- Rolls on a robot's forearm, holds the tilting hand from both sides, and houses its drives. 600 a year.
- Datum: wrist centre; x toward the forearm, y along the tilt axis.
- Roll gearbox output: face x = 310, 100 mm register, nine M6 on a 78 mm circle, two 6 mm dowels on an 89 mm one.
- Tilt gearbox output: face y = −96, same circles, 700 Nm peak.
- Opposite support: 80 × 100 × 10 bearing, y = 67 to 77.
- Hand swings ±119° and needs the centre line free to x = 90.
- Two cross shafts along y at x = 175 and 250: 55 mm bearings, y = 36 to 62. Belts link them to the tilt axis at y = 79 to 115.5, on 80 mm pulleys.
- Shafts on the x axis: bearings 42 mm at x = 134 to 146, 55 mm at 283 to 293.
- Gears need oil, belts must stay dry. A 62 mm cap closes the gear room at x = 250, y = −75 to −67.
- 45 kg load, centred 367 mm from the wrist centre. Splashes.

Weight here hangs at the end of the arm, so the fork is A356, sand cast with cores for two separate rooms: one for gears in oil, one for belts.

Both belts run in the long cheek, a trough from y = 77 to 118 with 11 mm walls and a cover. The cross shafts' seats are bored through its floor, so both are machined from one side. Seals there keep the oil in. The screw of the shorter belt's tension roller, at x = 91 and z = 28, goes right through the 8.5 mm of floor under it into the throat, so it is fitted with threadlocker, which holds the roller and also keeps splashes off the belts. It needs fresh threadlocker each time the belt is retensioned.

The other cheek only holds the tilt gearbox, so it is short: 27 mm thick, and 18.4 mm under the screws' washers. Nine M6 at about 13 kN, friction 0.15 and 39 mm radius hold 684 Nm. That is just under the 700 Nm peak, so two 6 mm dowels share it.

The throat's wall is at x = 126, and a block on it, reaching to x = 106, carries two buffers as end stops. At the roll gearbox the payload tilts the fork with 441 N × 0.677 m = 299 Nm.

The part in CadQuery (millimetres):

```python
"""Wrist fork."""

import math
import cadquery as cq

FOREARM = 1020
A5_RANGE = 119
SEAT_FIT = 0.02  # seats of outer rings and dowels are this much under size
DRAFT = 1.2
PITCH = {4: 0.7, 5: 0.8, 6: 1}
TAP_DRILL = {4: 3.3, 5: 4.2, 6: 5}
CLEAR = {6: 6.6}
WASHERS, WASHER_SEAT = {6: (6.4, 12, 1.6)}, {6: 12.5}  # ISO 7089, 300 HV
DOWELS = {6: (16, 9.5)}  # ISO 2338: length, and how much of it is pressed in
OIL_PLUG = 14
BEARINGS = {"6004": (20, 42, 12), "6907": (35, 55, 10), "7006": (30, 55, 26), "6816": (80, 100, 10), "3202": (15, 35, 15.9)}
BORE_CLIPS = {55: (58, 2, 2.15)}  # DIN 472: groove diameter, thickness, groove width
BUFFER_HEIGHT, BUFFER_STUD, BUFFER_STUD_LENGTH = 10, 6, 10
OVERRUN = 1.5
SMALL_FLANGE, SMALL_FACE, SMALL_CARRIER, SMALL_DOWEL = 146, 39, 100, 6
SMALL_OUT_PCD, SMALL_OUT_SCREW, SMALL_OUT_STEP = 78, 6, 20
SMALL_MOUTH = 52
ZERO_D, ZERO_R, ROOT_ZERO_R = 4, 57, 82  # each wrist axis is zeroed by a pin through two holes
ARM_FRONT = -450
EXTENSION = 200
ROOT_REAR = FOREARM + ARM_FRONT - EXTENSION
ROOT_SEAT = 21
FORK_FACE = ROOT_REAR - ROOT_SEAT - SMALL_FACE
FORK_REAR, NECK_R, THROAT, FLAT_Y, FLAT_HALF = FORK_FACE + 3, 75, 126, -75, 55
CHEEK_R = 62
CHEEK_IN = 67
CHEEK_FLOOR = 77
CHEEK_RIM = 118
CHEEK_WALL = 11
EAR_R, EAR_OUT, EAR_DISC, EAR_DISC_R, CARRIER_BOLT_GRIP = 73, -120, -123, 50, 20
A5_SEAT_Y = -57
EAR_IN = A5_SEAT_Y - SMALL_FACE
PITCH_CROSS, ROLL_CROSS, CROSS_BEARING, CROSS_FLOOR, CAP_D = 250, 175, 36, 30, 62  # the two cross shafts
A5_STOP_ALONG, A5_STOP_HALF = 83, 15  # the swivel's nose meets the buffers in the throat this far from the axis
BELT_PITCH = 5
BELT_LINE = 0.57
BELT_BACK = 1.7
WRIST_TEETH = 48
THROW, TENSIONER_SEAT = 3.5, CHEEK_FLOOR - 1.5  # an eccentric moves each roller 3.5 mm either way, which takes up 2 mm of belt
WRIST_BELTS = {"Roll": (600, ROLL_CROSS, 1), "Pitch": (750, PITCH_CROSS, -1)}  # length, span, roller above or below
HEEL_BEARING = 33
NOSE_BEARING = 29


def polar(r, angle):
    return r * math.cos(math.radians(angle)), r * math.sin(math.radians(angle))


def side(y, x=0):
    """The side elevation (x, z) at y."""
    return cq.Workplane("XZ", origin=(x, y, 0))


def figure(points, radius=0):
    """A polygon, with its corners rounded."""
    sketch = cq.Sketch().polygon([*points, points[0]])
    return sketch.vertices().fillet(radius).reset() if radius else sketch


def rod(d, x, y0, y1):
    """A cylinder across the fork."""
    return side(y0, x).circle(d / 2).extrude(y0 - y1)


def drafted(sketch, length, angle=DRAFT):
    """A sketch drawn up and down from the XY plane, with draft both ways."""
    ahead = cq.Workplane("XY").placeSketch(sketch).extrude(length, taper=angle)
    behind = cq.Workplane("XY").placeSketch(sketch).extrude(-length, taper=angle)
    return ahead.union(behind)


def steps(z, *lands):
    """A stepped contour (r, z) from z on: each land is (diameter, where it ends)."""
    points = []
    for d, end in lands:
        points += [(d / 2, z), (d / 2, end)]
        z = end
    return points


def spun(section, at, along):
    """A half section (r, z) revolved about a level axis."""
    up = cq.Vector(0, 0, 1)
    plane = cq.Plane(at, up, up.cross(cq.Vector(along)))
    return cq.Workplane(plane).polyline(section).close().revolve(360, (0, 0, 0), (0, 1, 0))


def seat(at, along, *lands):
    """What is bored away under a face: lands (diameter, depth), with a lead-in at the mouth."""
    r = lands[0][0] / 2
    section = [(0, -10), (r + 1, -10), (r + 1, 0), (r, 1), *steps(1, *lands)[1:], (0, lands[-1][1])]
    return spun(section, at, along)


def drilled(face, points, d, depth):
    return face.pushPoints(points).circle(d / 2).extrude(depth)


def tapped(face, points, d, depth):
    """Blind threads, with the tap drill running three pitches deeper."""
    core = drilled(face, points, TAP_DRILL[d], depth + math.copysign(3 * PITCH[d], depth))
    return drilled(face, points, d, depth).union(core)


def carrier_angles(turn=0):
    """Three groups of three screws."""
    return [turn + 90 + group + k * SMALL_OUT_STEP for group in (0, 120, 240) for k in (-1, 0, 1)]


def seat_d(size):
    """The bore for a bearing's outer ring."""
    return BEARINGS[size][1] - SEAT_FIT


def pulley_d(teeth):
    return teeth * BELT_PITCH / math.pi - 2 * BELT_LINE


def belt_span(a, ra, b, rb):
    """Where a belt that runs anticlockwise leaves one wheel and meets the next; a roller on its back has a negative radius."""
    line = b - a
    normal = cq.Vector(*polar(1, math.degrees(math.atan2(line.y, line.x) - math.acos((ra - rb) / line.Length))))
    return a + normal * ra, b + normal * rb


ROLLER_R = BEARINGS["3202"][1] / 2


def roller_height(which):
    """How far from the line of the pulleys the roller stands, at mid-span, when the belt is taut."""
    length, span, _ = WRIST_BELTS[which]
    r, back = pulley_d(WRIST_TEETH) / 2 + BELT_LINE, ROLLER_R + BELT_BACK - BELT_LINE

    def path(height):
        a, b = belt_span(cq.Vector(span, 0), r, cq.Vector(span / 2, height), -back)
        return span + 2 * math.pi * r + 2 * (b - a).Length + 2 * (r + back) * (b - a).getAngle(cq.Vector(-1, 0, 0))

    return min((k / 10 for k in range(100, 400)), key=lambda height: abs(path(height) - length))


def cheek(inset, y0, y1):
    """The long cheek's outline, drawn from y0 out to y1."""
    r, end = CHEEK_R - inset, FORK_FACE - 1 - inset
    return (
        side(y1)
        .moveTo(0, -r).lineTo(end, -r).lineTo(end, r).lineTo(0, r)
        .threePointArc((-r, 0), (0, -r)).close()
        .extrude(y1 - y0)
        .edges("|Y and >X").fillet(12 if inset else 8)
    )


def a5_stops():
    """The seats of the two buffers in the throat: z runs toward the swivel's nose."""
    stops = []
    for s in (1, -1):
        angle = 180 - A5_RANGE - OVERRUN
        (ux, uz), (vx, vz) = polar(1, s * angle), polar(1, s * (angle + 90))
        u, v = cq.Vector(ux, 0, uz), cq.Vector(vx, 0, vz)
        stops.append(cq.Plane(u * A5_STOP_ALONG - v * (SMALL_FLANGE / 2 + BUFFER_HEIGHT), u, v))
    return stops


def fork_skin():
    ear = (
        side(-20)
        .moveTo(*polar(EAR_R, -84))
        .lineTo(170, -FLAT_HALF).lineTo(FORK_FACE - 15, -FLAT_HALF)
        .lineTo(FORK_FACE - 15, FLAT_HALF).lineTo(170, FLAT_HALF)
        .lineTo(*polar(EAR_R, 84))
        .threePointArc((-EAR_R, 0), polar(EAR_R, -84)).close()
        .extrude(110)
    )
    ear_plan = figure([
        (-90, EAR_OUT), (78, EAR_OUT), (162, FLAT_Y - 1), (FORK_FACE - 16, FLAT_Y - 1), (FORK_FACE - 16, -30),
        (THROAT + 4, -30), (THROAT - 4, -58), (98, -84), (62, EAR_IN - 3), (-90, EAR_IN - 3)], radius=6)
    ear = ear.intersect(drafted(ear_plan, 80, 1))

    # the shoulder of the long cheek: its inner corner is rounded above the parting plane and sharp below
    x0, x1, y1 = THROAT + 2, FORK_FACE - 8, CHEEK_IN + 3
    shoulder = (
        cq.Workplane("XY")
        .polyline([(x0, 0), (x1, 0), (x1, y1), (THROAT - 16, y1), (x0, CHEEK_IN - 15)]).close()
        .extrude(52, taper=DRAFT)
    )
    for points in (
        [(x0, 0), (x1, 0), (x1, y1), (x0, y1)],
        [(THROAT + CHEEK_IN - 13, 0), (x1, 0), (x1, y1), (THROAT - 16, y1)],
    ):
        shoulder = shoulder.union(cq.Workplane("XY").polyline(points).close().extrude(-52, taper=DRAFT))

    root = figure([(THROAT + 4, CHEEK_IN - 6), (FORK_FACE - 9, CHEEK_IN - 6), (FORK_FACE - 9, CHEEK_IN + 9), (THROAT + 4, CHEEK_IN + 9)])

    edge = [(p.x, p.z) for p in (a5_stops()[0].toWorldCoords((x, 0)) for x in (-A5_STOP_HALF, A5_STOP_HALF))] + [(THROAT + 4, 44)]
    stop_block = side(A5_STOP_HALF).polyline([*edge, *((x, -z) for x, z in edge[::-1])]).close().extrude(2 * A5_STOP_HALF)

    # the lug for the A4 zeroing pin
    lug_low, lug_high = -ROOT_ZERO_R - 7, 10 - NECK_R
    lug = (
        cq.Workplane("YZ", origin=(FORK_FACE, 0, 0))
        .center(0, (lug_low + lug_high) / 2).rect(14, lug_high - lug_low)
        .extrude(-12)
        .edges("|X").fillet(5)
    )

    neck = [(0, THROAT), (56, THROAT), (60, THROAT + 3), (NECK_R - 1, THROAT + 48), (NECK_R - 1, FORK_REAR), (0, FORK_REAR)]
    return (
        spun(neck, (0, 0, 0), (1, 0, 0))
        .union(ear)
        .union(shoulder)
        .union(drafted(root, CHEEK_R - 1, 4))
        .union(cheek(0, CHEEK_IN, CHEEK_RIM))
        .union(rod(2 * EAR_DISC_R, 0, EAR_DISC, EAR_OUT + 5))
        .union(rod(SMALL_CARRIER + 4, 0, EAR_IN, EAR_IN - 6))
        .union(stop_block)
        .union(lug)
    )


def fork_room():
    """The gear room, and the belt room in the long cheek."""
    gear_room = [
        (0, ROLL_CROSS - 29), (44, ROLL_CROSS - 29), (60, ROLL_CROSS + 5),
        (60, FORK_FACE - 37), (54, FORK_FACE - 31), (0, FORK_FACE - 31)]
    room = (
        spun(gear_room, (0, 0, 0), (1, 0, 0))
        .cut(cq.Workplane("XY").box(400, 99 - CROSS_FLOOR, 198, centered=False).translate((0, CROSS_FLOOR, -99)))
        .union(cheek(CHEEK_WALL, CHEEK_FLOOR, CHEEK_RIM + 20))
    )
    for x in (ROLL_CROSS, PITCH_CROSS):
        room = room.union(rod(50, x, 20, CHEEK_RIM))
    return (
        room
        .union(cq.Workplane("YZ", origin=(FORK_FACE - 40, 0, 0)).circle(25).extrude(FORK_REAR + 20 - (FORK_FACE - 40)))
        .union(rod(CAP_D - 6, PITCH_CROSS, -40, FLAT_Y - 20))
        .union(rod(seat_d("6816"), 0, CHEEK_IN - 5, CHEEK_RIM))
        .union(rod(SMALL_MOUTH, 0, EAR_IN + 10, EAR_DISC - 20))
    )


COVER_SCREWS = [*(polar(CHEEK_R - CHEEK_WALL / 2, a) for a in (140, 220)), *((x, s * (CHEEK_R - CHEEK_WALL / 2)) for x in (20, 110, 200, 290) for s in (-1, 1))]
ROOT_BOLTS = [polar(SMALL_OUT_PCD / 2, -a) for a in carrier_angles(60)]
ROOT_DOWELS = [polar(89 / 2, -a) for a in (40, 260)]
EAR_BOLTS = [polar(SMALL_OUT_PCD / 2, a) for a in carrier_angles()]
EAR_DOWELS = [polar(89 / 2, a) for a in (40, 260)]
PIVOTS = [(span / 2 + THROW, s * roller_height(which)) for which, (_, span, s) in WRIST_BELTS.items()]
CROSS_CLIP, HEEL_CLIP = CROSS_BEARING + BEARINGS["7006"][2], HEEL_BEARING + BEARINGS["6907"][2]

d = seat_d("6907")
part = fork_skin().cut(fork_room())

# bearing seats and their clip grooves
groove_d, _, groove_width = BORE_CLIPS[55]
for x in (ROLL_CROSS, PITCH_CROSS):
    part = part.cut(seat((x, CHEEK_FLOOR, 0), (0, -1, 0), (d, CHEEK_FLOOR - CROSS_BEARING)))
    part = part.cut(rod(groove_d, x, CROSS_CLIP, CROSS_CLIP + groove_width))
nose = ROLL_CROSS - NOSE_BEARING - BEARINGS["6004"][2]
part = (
    part
    .cut(seat((FORK_REAR, 0, 0), (-1, 0, 0), (SMALL_CARRIER, FORK_REAR - FORK_FACE), (d, FORK_REAR - PITCH_CROSS - HEEL_BEARING)))
    .cut(seat((PITCH_CROSS, FLAT_Y - 1, 0), (0, 1, 0), (CAP_D, 9)))
    .cut(spun([(0, -2), *steps(-2, (34, 0), (seat_d("6004"), 16)), (0, 16)], (nose, 0, 0), (1, 0, 0)))
    .cut(cq.Workplane("YZ", origin=(PITCH_CROSS + HEEL_CLIP, 0, 0)).circle(groove_d / 2).extrude(groove_width))
)

# rear face
rear = cq.Workplane("YZ", origin=(FORK_FACE, 0, 0))
part = (
    part
    .cut(tapped(rear, ROOT_BOLTS, SMALL_OUT_SCREW, -18))
    .cut(drilled(rear, ROOT_DOWELS, SMALL_DOWEL - SEAT_FIT, -(DOWELS[SMALL_DOWEL][1] + 0.5)))
    .cut(drilled(rear, [(0, -ROOT_ZERO_R)], ZERO_D, -14))
)

# long cheek: cover screws and tensioners
part = (
    part
    .cut(tapped(side(CHEEK_RIM), COVER_SCREWS, 4, 10))
    .cut(drilled(side(CHEEK_FLOOR), PIVOTS, 28, CHEEK_FLOOR - TENSIONER_SEAT))
    .cut(tapped(side(TENSIONER_SEAT), PIVOTS, 5, 13))  # the Roll thread opens into the throat: threadlocker on its screw seals it
)

# ear
part = (
    part
    .cut(drilled(side(EAR_DISC), EAR_BOLTS, WASHER_SEAT[6], -(EAR_IN - EAR_DISC - CARRIER_BOLT_GRIP + WASHERS[6][2])))
    .cut(drilled(side(EAR_DISC), EAR_BOLTS, CLEAR[6], -(EAR_IN - EAR_DISC + 2)))
    .cut(drilled(side(EAR_DISC), EAR_DOWELS, SMALL_DOWEL - SEAT_FIT, -(EAR_IN - EAR_DISC + 2)))
    .cut(drilled(side(EAR_OUT), [(0, ZERO_R)], ZERO_D, -(EAR_IN - EAR_OUT)))
)

# buffers in the throat
for stop in a5_stops():
    part = part.cut(tapped(cq.Workplane(stop), [(0, 0)], BUFFER_STUD, -(BUFFER_STUD_LENGTH + 2)))

# filler and drain in the round wall
for s in (1, -1):
    wall = cq.Workplane("XY", origin=((ROLL_CROSS + PITCH_CROSS) / 2, 0, s * NECK_R))
    part = part.cut(wall.circle(OIL_PLUG / 2).extrude(-s * 17))

result = part
```
